Outer half of the right hip drive's casing. Origin: hip axis in the leg's plane; X forward, Y up, Z outward.

- A metal plate ends at Z 68. M3 screws come through it at X −58, Y ±47 and X −166, Y ±38, reaching Z 72. It has an M3 thread at X −183, Y −33.
- The inner half: 118 high, round in front, rear at X −194, seam at Z 64. Underneath it swells by 4 from X −186 to −104. Its lip, 3 high, stands 1.15 inside the skin.
- Circuit board: X −120 to −42, Y ±42, parts up to Z 95.
- Latches, 24 wide at X −84, hook in at Z 88 as far as Y ±51.
- Glued on: a 48 mm cap on the axis, seated at Z 100, and a light window, 23.7 × 7.7 × 1.5, at X −104, Y 37.
- A vent plug for a 6 mm hole in a 2 mm wall, at X −146, Y 10.

Stay below Z 110, for doorways. Rain and knocks. 60 a year.

I print this half in PA12 from powder, smooth it and paint it. Sixty a year don't justify a mould. The swelling underneath runs on from the inner half, up to Z 94.

The board's parts end at Z 95, so with a 2 mm wall the face lies at Z 100 and leaves 3 mm of air. Against knocks I round the outer edge to 16 mm. Inside, the flat then reaches Y ±43, just past the board.

Four 8.5 mm bosses hold M3 inserts for the screws from behind. A fifth screw goes in from outside, in a notch at the rear. The rim is thinned to 0.85 mm over 3.3 mm and laps the inner half's lip with 0.3 mm of play.

A raised ring, 58 mm across and 3 mm high, shelters the cap's edge; a keyhole-shaped lobe runs back from it. The window sits in a recess 1 mm deep with a smaller opening behind it, so it has a glue ledge. Label field and grooves are shallow.

The face is pierced only for the window and the vent plug, and each closes its own hole. Even a 2 mm hole with nothing in it would let rain in, so there is no other.

The part in build123d (millimetres):

```python
"""Hip outer cover right."""

import functools
import math
from build123d import *

CLEAR = {3: 3.4, 4: 4.5, 5: 5.5, 6: 6.6, 8: 9}
INSERT = {3: 4, 4: 6}  # length by thread
WALL, PRINT_GAP, LIP = 2, 0.3, 3
CARRIER_Z = 64
DECK_Z = 68
BOSS_Z = 72
COVER_IN, COVER_OUT, COVER_IN_R = 23, 100, 5
HIP_R, HIP_EDGE_R, HIP_REAR, HIP_SEAM, HIP_FACET = 59, 16, -194, -176, 14
HIP_CREASE, HIP_BEAD_R, HIP_BEAD_X = [(-174, -54), (-163, -42, 6), (-100, -42)], 46, -68
NOSE_X, NOSE_R, NOSE_Z = -14, 49, (50, 62)  # draws in the front of the inner half only, and ends below the seam
HIP_CHIN, CHIN_Z = [(-196, -52, 3), (-186, -63, 6), (-104, -63, 12), (-92, -55), (-130, -55), (-140, -43), (-192, -43, 3)], (30, 94)
HIP_COVER_SCREWS, HIP_NOTCH, NOTCH_W = [(x, s * y) for x, y in ((-58, 47), (-166, 38)) for s in (-1, 1)], (-183, -33), 14
SURROUND_D, SURROUND_H, KEYHOLE, KEYHOLE_W, CAP_D, CAP_Z = 58, 3, -50, 20, 48, 100
LABEL, WINDOW, PORT, PORT_D, NUB = (-173, -126, -33, -9, 2), (-116, -92, 33, 41, 2), (-146, 10), 6, (-172, -164)
LATCH_X = -84
LATCH_W = 24
LATCH_HOOK = (51, 88)
ALONG_Y = Plane.ZX
ALONG_Z = Plane.XY
FAR = 400


def polar(r, angle, about=(0, 0)):
    return about[0] + r * math.cos(math.radians(angle)), about[1] + r * math.sin(math.radians(angle))


def rounded_edges(corners, closed):
    """Lines and tangent arcs through corners (x, y) or (x, y, radius)."""
    at, runs = [Vector(*c[:2]) for c in corners], []
    for k, c in enumerate(corners):
        if len(c) < 3 or c[2] <= 0:
            runs.append([at[k]])
            continue
        a, b = (at[k - 1] - at[k]).normalized(), (at[(k + 1) % len(at)] - at[k]).normalized()
        half = math.acos(a.dot(b)) / 2
        runs.append([at[k] + a * (c[2] / math.tan(half)), at[k] + (a + b).normalized() * (c[2] / math.sin(half) - c[2]), at[k] + b * (c[2] / math.tan(half))])
    edges = []
    for run, following in zip(runs, runs[1:] + runs[:1] * closed):
        if len(run) == 3:
            edges.append(Edge.make_three_point_arc(*run))
        if (following[0] - run[-1]).length > 1e-5:
            edges.append(Edge.make_line(run[-1], following[0]))
    return edges


def offset_corners(corners, by, closed=True):
    """The same corners, moved to the left of their run."""
    at, out = [Vector(*c[:2]) for c in corners], []
    for k, c in enumerate(corners):
        a, b = (at[k] - at[k - 1]).normalized(), (at[(k + 1) % len(at)] - at[k]).normalized()
        if not closed:
            a, b = (b if k == 0 else a), (a if k == len(at) - 1 else b)
        p = at[k] + Vector(-a.Y - b.Y, a.X + b.X) * (by / (1 + a.dot(b)))
        out.append((p.X, p.Y, c[2] - by * math.copysign(1, a.cross(b).Z) if any(c[2:]) else 0))
    return out


def sketch(edges):
    face = Face(Wire(edges))
    return Sketch([face if face.normal_at().Z > 0 else -face])


def outline(corners, inset=0):
    return sketch(rounded_edges(offset_corners(corners, inset) if inset else corners, True))


def strip(path, t):
    """The section of a sheet or strap whose middle follows the path."""
    return outline(offset_corners(path, t / 2, False) + offset_corners(path, -t / 2, False)[::-1])


def rect(x0, x1, y0, y1, r=0):
    return outline([(x0, y0, r), (x1, y0, r), (x1, y1, r), (x0, y1, r)])


def centred(w, h, r=0, at=(0, 0)):
    return rect(at[0] - w / 2, at[0] + w / 2, at[1] - h / 2, at[1] + h / 2, r)


def disc(d, at=(0, 0)):
    return sketch([Edge.make_circle(d / 2, Plane((*at, 0)))])


def slot(a, b, w):
    turn = math.degrees(math.atan2(b[1] - a[1], b[0] - a[0]))
    ends = [[Vector(*polar(w / 2, turn + start + k * 90, c)) for k in range(3)] for c, start in ((b, -90), (a, 90))]
    return sketch([Edge.make_three_point_arc(*ends[0]), Edge.make_line(ends[0][2], ends[1][0]), Edge.make_three_point_arc(*ends[1]), Edge.make_line(ends[1][2], ends[0][0])])


def pad(shape, start, end, on=ALONG_Z, mode=Mode.ADD):
    """Extrudes a sketch between two levels."""
    return extrude(on.offset(start) * shape, amount=abs(end - start), dir=on.z_dir * math.copysign(1, end - start), mode=mode)


def pocket(shape, start, end, on=ALONG_Z):
    pad(shape, start, end, on, Mode.SUBTRACT)


def trim(shape, on=ALONG_Z):
    pad(shape, -FAR, FAR, on, Mode.INTERSECT)


def discs(spots, d):
    return Sketch([disc(d, at).face() for at in spots])


def holes(spots, d, start=-FAR, end=FAR, on=ALONG_Z):
    pocket(discs(spots, d), start, end, on)


def insert_holes(spots, m, face, way, on=ALONG_Z):
    holes(spots, m + 1, face, face + way * (INSERT[m] + 2), on)


def chamfered(profile):
    """(radius, z) corners, of which a third number chamfers one."""
    points = []
    for k, corner in enumerate(profile):
        here = Vector(*corner[:2])
        near = [Vector(*profile[j % len(profile)][:2]) for j in (k - 1, k + 1)]
        points += [here + (n - here).normalized() * corner[2] for n in near] if len(corner) > 2 else [here]
    return [(p.X, p.Y) for p in points]


def turned(profile):
    revolve(Plane.XZ * outline(chamfered(profile)), Axis.Z)


def cushion(shape, start, end, start_r, end_r):
    """A prism with both rims rounded."""
    with BuildPart() as p:
        pad(shape, start, end)
        fillet(p.edges().group_by(Axis.Z)[-1], end_r)
        if start_r > 0:
            fillet(p.edges().group_by(Axis.Z)[0], start_r)
    return p.part


@functools.cache
def hip_skin(inset):
    rear, r, out = HIP_REAR + inset, HIP_R - inset, COVER_OUT - inset
    with BuildPart() as relief:
        turned([(NOSE_R - inset, 0), (FAR, 0), (FAR, NOSE_Z[1] + inset / 2), (r + 0.5, NOSE_Z[1] + inset / 2), (NOSE_R - inset, NOSE_Z[0] + inset / 2)])
        trim(rect(NOSE_X - inset, 2 * HIP_R, -2 * HIP_R, 2 * HIP_R))
    with BuildPart() as p:
        add(cushion(slot((-FAR + HIP_R, 0), (0, 0), 2 * r), COVER_IN + inset, out, COVER_IN_R - inset, HIP_EDGE_R - inset))
        trim(outline([(rear, -r + 11, 6), (rear + 24, -r - 11), (FAR, -r - 11), (FAR, r + 11), (rear + 24, r + 11), (rear, r - 11, 6)]))
        pocket(outline([(out + HIP_FACET, 2 * HIP_SEAM - HIP_REAR + inset / 3), (out + HIP_FACET, -FAR), (out - 2 * HIP_FACET, 2 * HIP_REAR - HIP_SEAM + inset / 3)]), -FAR, FAR, ALONG_Y)
        add(relief.part, mode=Mode.SUBTRACT)
    return p.part


def half_shell(skin, outer, bosses, swellings=()):
    """One side of a cover with its lapped seam; bosses stand inside it, swellings outside."""
    everywhere = centred(2 * FAR, 2 * FAR)
    with BuildPart() as room:
        add(skin(WALL))
        for shape, start, end in bosses:
            pocket(shape, start, end)
    with BuildPart() as lap:
        add(skin((WALL + (-PRINT_GAP if outer else PRINT_GAP)) / 2))
        pad(everywhere, CARRIER_Z, CARRIER_Z + LIP + PRINT_GAP * outer, mode=Mode.INTERSECT)
    with BuildPart() as p:
        add(skin(0))
        for swelling in swellings:
            add(swelling)
        pocket(everywhere, CARRIER_Z, -FAR if outer else FAR)
        add(lap.part, mode=Mode.SUBTRACT if outer else Mode.ADD)
        add(room.part, mode=Mode.SUBTRACT)
    return p.part


def hip_chin():
    return cushion(outline(HIP_CHIN), *CHIN_Z, 2, 2)


def latch_lands(reach, more):
    return [rect(LATCH_X - LATCH_W / 2 - more, LATCH_X + LATCH_W / 2 + more, *sorted((s * reach, s * FAR))) for s in (-1, 1)]


@functools.cache
def make_hip_outer_cover_right():
    notch = lambda w: slot((-FAR, HIP_NOTCH[1]), HIP_NOTCH, w)
    bosses = [(discs(HIP_COVER_SCREWS, 8.5), DECK_Z, FAR), (notch(NOTCH_W + 2 * WALL), DECK_Z, FAR)] + [(land, LATCH_HOOK[1] - WALL, FAR) for land in latch_lands(LATCH_HOOK[0] - WALL, WALL)]
    top, r = COVER_OUT + SURROUND_H, HIP_BEAD_R
    with BuildPart() as seam:
        pad(rect(HIP_SEAM + 0.5, HIP_SEAM + 1.5, HIP_NOTCH[1] + NOTCH_W, FAR), CARRIER_Z + 2 * LIP, FAR)
        pad(strip(HIP_CREASE, 1.2), CHIN_Z[1] + 0.5, FAR)
        pad(strip([(HIP_BEAD_X, -r), (r, -r, r), (r, r, r), (HIP_BEAD_X, r)], 1.6), CHIN_Z[1], FAR)
        add(hip_skin(0.6), mode=Mode.SUBTRACT)
    with BuildPart() as p:
        add(half_shell(hip_skin, True, bosses, [hip_chin()]))
        turned([(0, COVER_OUT - 1), (SURROUND_D / 2, COVER_OUT - 1), (SURROUND_D / 2, top, 2.5), (0, top)])
        add(cushion(slot((KEYHOLE, 0), (0, 0), KEYHOLE_W), COVER_OUT - 1, top - 0.5, 0, 2))
        pocket(disc(CAP_D + PRINT_GAP), CAP_Z, FAR)
        pocket(slot((KEYHOLE - 2, 0), (-SURROUND_D / 2 - 3, 0), KEYHOLE_W / 2), top - 2, FAR)
        pocket(rect(*LABEL), COVER_OUT - 0.6, FAR)
        pocket(rect(*WINDOW), COVER_OUT - 1, FAR)
        pocket(rect(WINDOW[0] + 1.5, WINDOW[1] - 1.5, WINDOW[2] + 1.5, WINDOW[3] - 1.5, 1), COVER_OUT - 2 * WALL, FAR)
        holes([PORT], PORT_D, COVER_OUT - 2 * WALL)
        pad(rect(*NUB, HIP_R - 1, HIP_R + 2, 1), BOSS_Z, BOSS_Z + 10)
        add(seam.part, mode=Mode.SUBTRACT)
        for land in latch_lands(LATCH_HOOK[0] - PRINT_GAP, PRINT_GAP):
            pocket(land, LATCH_HOOK[1], FAR)
        pocket(notch(NOTCH_W), BOSS_Z, FAR)
        holes([HIP_NOTCH], CLEAR[3])
        insert_holes(HIP_COVER_SCREWS, 3, DECK_Z, 1)
    return p.part


result = make_hip_outer_cover_right()
```
